We need the fixed body of a small hand toggle clamp, 50,000 a year at low cost, for jigs exposed to chips and coolant. Sizes run back from its front edge and up from the jig plate. M5 cap screws enter the plate 7.5 and 25.5 mm back, 15 mm either side of the middle. A handle fork, 12.6 mm wide inside, straddles the body on a Ø5.42 pin that turns in it at 7.5 back, 13 up, and pulls up with 3.3 kN. An arm of two 3 mm plies, which spring apart to 6.3 mm and rub on the body's sides, turns on a second pin at 22.5 back, 28 up, and pushes down with 2.3 kN. That pin stays fast in the body: Ø5.58 knurl at one end, Ø4.5 tenon at the other. When shut, a link eye of 6 mm radius sits at 7.5 back, 28 up, in line with the body's sides. When open, the link's heels, 3.15 to 6.15 mm off the middle, must land about 35 back, 21 up. Clamps stand 50 mm apart.

Two pins need support on both sides of the arm, so the body is two cheeks 6.3 mm apart, joined by a bridge at the rear and turned out into feet. All of it is one blank of 3 mm S355 from a progressive die, which suits the volume. Bending can shift the cheeks by more than the handle pin's 0.08 mm of play, so both pins' holes are reamed in line afterwards, the arm pin's with a stepped reamer, all with an allowance for the zinc plating that guards the body against coolant.

The handle pin runs in Ø5.5 holes, bearing at 3,300 / (2 × 3 × 5.42) = 101 MPa. The arm pin's holes are Ø5.5 in one cheek for the knurl and Ø4.5 in the other for the tenon. Between the two eyes, a saddle of 7.5 mm radius leaves 1.5 to 3 mm round the link's eye. The rear folds slope down from 24 mm high at the cheeks to 17.5 mm at the bridge, and their upper edges catch the link's heels.

The feet measure 33 × 44 mm over both, with Ø6.2 holes to allow for plate tolerances. Inside bends are 2.5 mm, which calls for the cold-forming grade S355MC.

CAD program (FreeCAD, mm):

```python
"""Base."""

import FreeCAD as App
import Part
from FreeCAD import Vector
from math import acos, cos, degrees, radians, sin, sqrt

T = 3
BEND_R = 2.5  # inside; well within what S355MC bears
SEAM = 0.3  # between the arm's plies, which spring out against the cheeks: the arm's side clearance
ARM_HALF = SEAM / 2 + T
CHEEK_IN = ARM_HALF
CHEEK_OUT = CHEEK_IN + T
A, B = Vector(7.5, 0, 13), Vector(22.5, 0, 28)
PIVOT_D, TENON_D = 5.5, 4.5  # holes for a rivet's shank and, in the far ply, for its tenon
FOOT_L, FOOT_W, FOOT_R = 33, 44, 7
MOUNT_D, MOUNT_X, MOUNT_Y = 6.2, 18, 30
BASE_L = 37
EYE_R, SADDLE_R = 6, 7.5  # round B and under the link
FOLD_X, BRIDGE_HALF = BASE_L - T - BEND_R, CHEEK_IN - BEND_R
FOLD_Z, BRIDGE_Z = (7, 24), (9, 17.5)  # lower and upper edge, where the fold starts and on the bridge
PILOT, PILOT_D = Vector(22.5, 0, 11), 3


def base_cheek():
    """A cheek between its bends: an eye at A, a saddle for the link, an eye at B, a sloping back."""
    sole, saddle = T + BEND_R, (A + Vector(0, 0, A.x), B - Vector(EYE_R, 0, 0))
    back = Vector(FOLD_X, 0, FOLD_Z[1]) - B
    turn = App.Rotation(Vector(0, -1, 0), degrees(acos(EYE_R / back.Length)))
    shoulder = B + turn.multVec(back) * (EYE_R / back.Length)
    chord = saddle[1] - saddle[0]
    sagitta = SADDLE_R - sqrt(SADDLE_R**2 - (chord.Length / 2) ** 2)
    saddle_mid = (saddle[0] + saddle[1]) * 0.5 + Vector(chord.z, 0, -chord.x) * (sagitta / chord.Length)
    start = Vector(0, 0, A.z)
    outline = Part.makePolygon([
        start,
        Vector(0, 0, sole),
        Vector(FOOT_L, 0, sole),
        Vector(FOLD_X, 0, FOLD_Z[0]),
        B + back,
        shoulder,
    ])
    arcs = [
        Part.Arc(shoulder, B + Vector(0, 0, EYE_R), saddle[1]),
        Part.Arc(saddle[1], saddle_mid, saddle[0]),
        Part.Arc(saddle[0], A + Vector(-1, 0, 1) * (A.x * sqrt(0.5)), start),
    ]
    return Part.Face(Part.Wire(outline.Edges + [arc.toShape() for arc in arcs]))


def base_foot():
    """A foot outside its bend."""
    foot = Part.makeBox(FOOT_L, FOOT_W / 2 - CHEEK_OUT - BEND_R, T, Vector(0, -FOOT_W / 2, 0))
    corners = [
        e for e in foot.Edges
        if abs(e.CenterOfMass.z - T / 2) < 1e-6 and abs(e.CenterOfMass.y + FOOT_W / 2) < 1e-6
    ]
    return foot.makeFillet(FOOT_R, corners)


cheek = base_cheek().translated(Vector(0, -CHEEK_IN, 0)).extrude(Vector(0, -T, 0))
for centre, diameter in ((A, PIVOT_D), (B, TENON_D), (PILOT, PILOT_D)):
    cheek = cheek.cut(Part.makeCylinder(diameter / 2, CHEEK_OUT, centre, Vector(0, -1, 0)))

foot = base_foot()
for x in (FOOT_L / 2 - MOUNT_X / 2, FOOT_L / 2 + MOUNT_X / 2):
    foot = foot.cut(Part.makeCylinder(MOUNT_D / 2, T, Vector(x, -MOUNT_Y / 2, 0)))

# Bend from cheek to foot
bend_y = -CHEEK_OUT - BEND_R
strip = Part.Face(Part.makePolygon([
    Vector(0, bend_y, 0),
    Vector(FOOT_L, bend_y, 0),
    Vector(FOOT_L, bend_y, T),
    Vector(0, bend_y, T),
    Vector(0, bend_y, 0),
]))
bend = strip.revolve(Vector(0, bend_y, T + BEND_R), Vector(1, 0, 0), 90)

# The fold narrows from cheek to bridge
sections = []
for angle in range(0, 91, 15):
    low, high = (start + (end - start) * angle / 90 for start, end in zip(FOLD_Z, BRIDGE_Z))
    out = Vector(sin(radians(angle)), -cos(radians(angle)), 0)
    inner = Vector(FOLD_X, -BRIDGE_HALF, 0) + out * BEND_R
    outer = inner + out * T
    sections.append(Part.makePolygon([
        inner + Vector(0, 0, low),
        outer + Vector(0, 0, low),
        outer + Vector(0, 0, high),
        inner + Vector(0, 0, high),
        inner + Vector(0, 0, low),
    ]))
fold = Part.makeLoft(sections, True, False, False, 8)
bridge = Part.makeBox(
    T, 2 * BRIDGE_HALF, BRIDGE_Z[1] - BRIDGE_Z[0], Vector(FOLD_X + BEND_R, -BRIDGE_HALF, BRIDGE_Z[0])
)

half = cheek.multiFuse([foot, bend, fold]).removeSplitter()
base = half.multiFuse([bridge, half.mirror(Vector(0, 0, 0), Vector(0, 1, 0))]).removeSplitter()

# The near cheek passes the shank of rivet B
base = base.cut(Part.makeCylinder(PIVOT_D / 2, CHEEK_OUT, B, Vector(0, -1, 0)))

result = base
Part.show(result)
```
